The back of a brazed slot antenna, 450 x 200 mm, for 7.25 to 8.4 GHz; it splits two signals and carries the 5.6 kg panel through 6 g. From the middle of its back, in mm: WR-112 ports (12.62 x 28.5) at y ±40, with M4 at ±18.72, ±17.17 round each. The plate brazed to its front, 30 mm forward, takes each signal through slot pairs 25.5 long at x ±27, ±81, ±135 and ±189, y ±50, and is aligned by 3 mm pins at (-219.5, -95) and (219.5, 95). Pivot brackets, 64 wide, seat at x ±217 round y -10 (M4 at y -36 and 16, 8 and 19 forward; 3 mm dowels at y -26 and 6, 13 forward). Edge clips (M2.5, 7 and 19 forward) sit at x 0, ±103 and ±206 above and below, and at y 40 on both ends. The back carries a gear mount (M4 at 43, ±20; dowels at 33, ±20), a switch (M3 at ±19, 0), cable clips (M3 at -39, -50; 120, -54; -100, 0) and an earth screw (M4 at 209, -10). At the ends of the panel's travel, rubber buffers 10 across meet the back at (-50, 43) and (-50, -47). Make 40 yearly.

Each signal must reach eight slot pairs in phase. From each port I mill a channel that halves three times by equal lengths, reaching 108, 54 and 27 mm to each side. Channels 28.5 mm deep cut off at 300 / 57 = 5.3 GHz, well below the band, and can be only 8 mm wide. Each ends in a step under its slots, over a floor 8.5 mm higher, for the match.

The channels leave 1.5 mm of the 30 mm as a back wall. A solid plate would weigh 0.45 x 0.2 x 0.03 x 2,700 = 7.3 kg, more than the whole panel. So wherever no channel runs and nothing is seated, I pocket it from behind to a 2 mm skin, with 2.5 mm walls beside the channels.

6061 mills well, brazes and can be aged afterwards. The edge threads and dowel holes are made only then, because the brazing heat would move them.

The part in build123d (millimetres):

```python
"""Feed plate. The array's back: a feed for each half in its front face, and pockets between them behind."""

from math import cos, radians
from build123d import *

PITCH = {2: 0.4, 2.5: 0.45, 3: 0.5, 4: 0.7, 5: 0.8, 6: 1}
EDGE_ROUND = 0.5  # on the upright corners of the plates that are too large to tumble


def grid(xs, ys):
    return [(x, y) for y in ys for x in xs]


def both(size, middle=0):
    return middle - size, middle + size


def tight(d):
    """The reamed hole that holds a dowel."""
    return round(d - 0.02, 2)


def slip(d):
    """The reamed hole that goes over it."""
    return round(d + 0.02, 2)


PANEL_LENGTH, PANEL_HEIGHT = 450, 200
PANEL_RISE, PANEL_BACK = 10, -7  # its middle and its back, from the elevation axis
FEED_THICK = 30
GUIDES, GUIDE_PITCH, GUIDE_Y = 16, 27, 50  # each half has one circular sense: one sends while the other receives
GUIDE_XS = [(k - (GUIDES - 1) / 2) * GUIDE_PITCH for k in range(GUIDES)]
WR112_A, WR112_B = 28.5, 12.62  # the ports; the feeds are as deep
FLANGE_HOLES = grid(both(18.72), both(17.17))
PORT_Y, PORT_STEP = 40, 10.5  # the step in its corner matches each port's bend
FLANGE_SCREWS = [(x, y + port) for port in both(PORT_Y) for x, y in FLANGE_HOLES]
FEED_LEVELS, FEED_END = (7, 20, 33), GUIDE_Y + 3
END_STEP, END_STEP_HIGH = 12.5, 8.5  # each branch runs so much further, over a floor that is so much higher
FEED_RUN, FEED_STEM, FEED_BEND, FEED_CORNER, WEDGE_HALF, WEDGE_HIGH = 8, 10, 10, 3.2, 12, 3.5  # stems, bends and wedges match the tees to a VSWR of 1.15
FEED_WALL, FEED_SKIN, FEED_RIM = 2.5, 2, 11
FEED_LAND = FEED_END + END_STEP + FEED_WALL
BRAZE_PINS = [(-219.5, -95), (219.5, 95)]
CLIP_PITCH, CLIP_END_Y, CLIP_SCREW_Z = 103, 40, (7, 19)
CLIP_XS = [k * CLIP_PITCH for k in range(-2, 3)]
LUG_WIDTH, LUG_HIGH = 70, 5
END_RECESSES, END_RECESS_DEPTH = ((47, 90), (-90, -50)), 1.5
BRACKET_HALF = 32
BRACKET_LET_IN = 8
BRACKET_X = PANEL_LENGTH / 2 - BRACKET_LET_IN
BRACKET_SCREWS = grid(both(26), (1, 12))
BRACKET_DOWELS = grid(both(16), [6])
PANEL_LOOPS = [(-39, -50), (120, -54), (-100, 0)]
PANEL_EARTH = (209, -PANEL_RISE)
MOUNT_SCREWS, MOUNT_DOWELS = grid([43], both(20)), grid([33], both(20))
SWITCH_EARS = grid(both(19), [0])
DOWN = (Align.CENTER, Align.CENTER, Align.MAX)
X, Y, Z = Vector(1, 0, 0), Vector(0, 1, 0), Vector(0, 0, 1)


def facing(point, way):
    """A place whose z points that way."""
    return Location(Plane(point, x_dir=Y if abs(way.X) > 0.9 else X, z_dir=way))


def on_top(points, z):
    return [Pos(x, y, z) for x, y in points]


def beneath(points, z):
    return [facing((x, y, z), -Z) for x, y in points]


def drilled(places, d, depth):
    with Locations(*places):
        Cylinder(d / 2, depth, align=DOWN, mode=Mode.SUBTRACT)


def tapped(places, d, depth, pitch=None):
    """A blind thread, and its core hole two pitches further."""
    pitch = pitch or PITCH[d]
    drilled(places, d, depth)
    drilled(places, round((d - pitch) * 20) / 20, depth + 2 * pitch)


def outline(corners, radius=0):
    """A face through corners (x, y), or (x, y, radius) where a corner has a radius of its own."""
    face = Face(Wire.make_polygon([c[:2] for c in corners]))
    for corner in corners:
        if r := corner[2] if len(corner) > 2 else radius:
            face = face.fillet_2d(r, [face.vertices().sort_by_distance(corner[:2])[0]])
    return face if face.normal_at().Z > 0 else -face


def window(x0, x1, y0, y1, radius, mode=Mode.ADD):
    with Locations(((x0 + x1) / 2, (y0 + y1) / 2)):
        RectangleRounded(abs(x1 - x0), abs(y1 - y0), radius, mode=mode)


def square_corners(sketch):
    """The vertices at which its outline turns by more than 60 degrees."""
    ends = [(edge @ t, edge % t) for edge in sketch.edges() for t in (0, 1)]
    ways = lambda vertex: [way for at, way in ends if (at - Vector(vertex)).length < 0.001]
    return [vertex for vertex in sketch.vertices() if abs(Vector.dot(*ways(vertex))) < cos(radians(60))]


def panel_ends():
    """The places of the end brackets on the array: x down the panel at the first and up it at the second, y along the beam, z outward."""
    return [Location(Plane((s * BRACKET_X, -PANEL_RISE, -PANEL_BACK), x_dir=s * Y, z_dir=s * X)) for s in (-1, 1)]


def clip_places():
    """Five clips along the top, five along the bottom and one at each end: y along the beam, z outward."""
    feet = [((x, s * PANEL_HEIGHT / 2, 0), s * Y) for s in (1, -1) for x in CLIP_XS] + [((s * PANEL_LENGTH / 2, CLIP_END_Y, 0), s * X) for s in (-1, 1)]
    return [Location(Plane(foot, x_dir=Z.cross(way), z_dir=way)) for foot, way in feet]


def clip_screw_places(lift=0):
    return [place * Pos(0, y, lift) for place in clip_places() for y in CLIP_SCREW_Z]


def wedge(x, y, way):
    """Corners, from left to right, of the wedge that parts the wave in a tee."""
    return [(x - WEDGE_HALF, y, FEED_CORNER), (x, y + way * WEDGE_HIGH, 0.5), (x + WEDGE_HALF, y, FEED_CORNER)]


def feed_forks():
    """The corners of the upper half's seven forks. The feed halves three times, by equal lengths, and each end lies under one slot pair of the plate in front."""
    forks, xs, run = [], [0], FEED_RUN / 2
    for k, (level, reach) in enumerate(zip(FEED_LEVELS, (4 * GUIDE_PITCH, 2 * GUIDE_PITCH, GUIDE_PITCH))):
        half, tip = (run, (FEED_END, FEED_CORNER)) if level == FEED_LEVELS[-1] else (FEED_STEM / 2, (FEED_LEVELS[k + 1] - run + 0.2,))
        low, high = both(run, level)
        for x in xs:
            (a, b), (c, e) = (both(half, end) for end in both(reach, x))
            over, under = (wedge(x, high, -1), []) if k else ([], wedge(x, low, 1)[::-1])
            forks.append([(a, low, FEED_BEND), (a, *tip), (b, *tip), (b, high), *over, (c, high), (c, *tip), (e, *tip), (e, low, FEED_BEND), *under])
        xs = [end for x in xs for end in both(reach, x)]
    return forks


def feed_face(s):
    """One half's feed, from its port to its eight branches."""
    end = PORT_Y + WR112_A / 2 - PORT_STEP
    trunk = [(-WR112_B / 2, FEED_LEVELS[0] + 2), (WR112_B / 2, FEED_LEVELS[0] + 2), (WR112_B / 2, end, FEED_CORNER), (-WR112_B / 2, end, FEED_CORNER)]
    with BuildSketch(mode=Mode.PRIVATE) as feed:
        for corners in (trunk, *feed_forks()):
            add(outline([(x, s * y, *r) for x, y, *r in corners]))
    return feed.sketch


half_x, half_y, keep = PANEL_LENGTH / 2, PANEL_HEIGHT / 2, FEED_RUN / 2 + FEED_WALL
lugs = [x + CLIP_PITCH / 2 for x in CLIP_XS[:-1]]
top = [c for x in reversed(lugs) for c in ((x + LUG_WIDTH / 2 + LUG_HIGH, half_y, 7), (x + LUG_WIDTH / 2, half_y + LUG_HIGH, 4), (x - LUG_WIDTH / 2, half_y + LUG_HIGH, 4), (x - LUG_WIDTH / 2 - LUG_HIGH, half_y, 7))]
with BuildPart() as plate:
    with BuildSketch() as rim:
        add(outline([(-half_x, -half_y), (half_x, -half_y), (half_x, half_y), *top, (-half_x, half_y)]))
        for s in (-1, 1):
            window(s * BRACKET_X, s * (half_x + 10), *both(BRACKET_HALF + 4.5, -PANEL_RISE), 4.5, mode=Mode.SUBTRACT)
            for y0, y1 in END_RECESSES:
                window(s * (half_x - END_RECESS_DEPTH), s * (half_x + 15), y0, y1, 7, mode=Mode.SUBTRACT)
        fillet(square_corners(rim), EDGE_ROUND)
    extrude(amount=FEED_THICK)
    with BuildSketch(Plane.XY.offset(FEED_THICK)):
        add([feed_face(s) for s in (-1, 1)])
    extrude(amount=-WR112_A, mode=Mode.SUBTRACT)
    with BuildSketch(Plane.XY.offset(FEED_THICK)):  # the branches' stepped ends
        with Locations(*grid([x + GUIDE_PITCH / 2 for x in GUIDE_XS[::2]], both(FEED_END))):
            RectangleRounded(FEED_RUN, 2 * END_STEP, FEED_CORNER)
    extrude(amount=END_STEP_HIGH - WR112_A, mode=Mode.SUBTRACT)
    with BuildSketch():  # WR-112 ports; the cutter's corners raise their cut-off by 2 %
        with Locations(*grid([0], both(PORT_Y))):
            RectangleRounded(WR112_B, WR112_A, FEED_CORNER)
    extrude(amount=FEED_THICK - PORT_STEP, mode=Mode.SUBTRACT)
    with BuildSketch() as pockets:  # the flanges, the buffers and the cables' clips have solid lands
        band = half_y - FEED_RIM
        for s in (-1, 1):
            window(FEED_RIM - half_x, half_x - FEED_RIM, s * FEED_LAND, s * band, 6.5)
            for k in (-3, -2, 1, 2, 3):
                x0, x1 = both(GUIDE_PITCH - keep, 2 * k * GUIDE_PITCH)
                window(x0, PANEL_LOOPS[1][0] - keep if (s, k) == (-1, 2) else x1, s * (FEED_LEVELS[1 + k % 2] + keep), s * band, 6.5)
            for branch, level in zip((4, 6), FEED_LEVELS[1:]):
                window(s * (branch * GUIDE_PITCH + FEED_STEM / 2 + FEED_WALL), s * (BRACKET_X - 15), *both(level - keep), 6.5)
        for x in lugs:
            window(*both(LUG_WIDTH / 2 - 3, x), FEED_LAND, half_y + LUG_HIGH - 3, 6.5)
        fillet(square_corners(pockets), EDGE_ROUND)
    extrude(amount=FEED_THICK - FEED_SKIN, mode=Mode.SUBTRACT)
    drilled(on_top(BRAZE_PINS, FEED_THICK), slip(3), 6)
    tapped(beneath([*FLANGE_SCREWS, PANEL_EARTH], 0), 4, 9)
    tapped(beneath(PANEL_LOOPS + SWITCH_EARS, 0), 3, 7)
    tapped(beneath(MOUNT_SCREWS, 0), 4, 10)
    drilled(beneath(MOUNT_DOWELS, 0), tight(3), 6)
    tapped(clip_screw_places(), 2.5, 6)
    for end in panel_ends():
        tapped([end * Pos(*p) for p in BRACKET_SCREWS], 4, 9.5)
        drilled([end * Pos(*p) for p in BRACKET_DOWELS], tight(3), 7)

result = plate.part
```
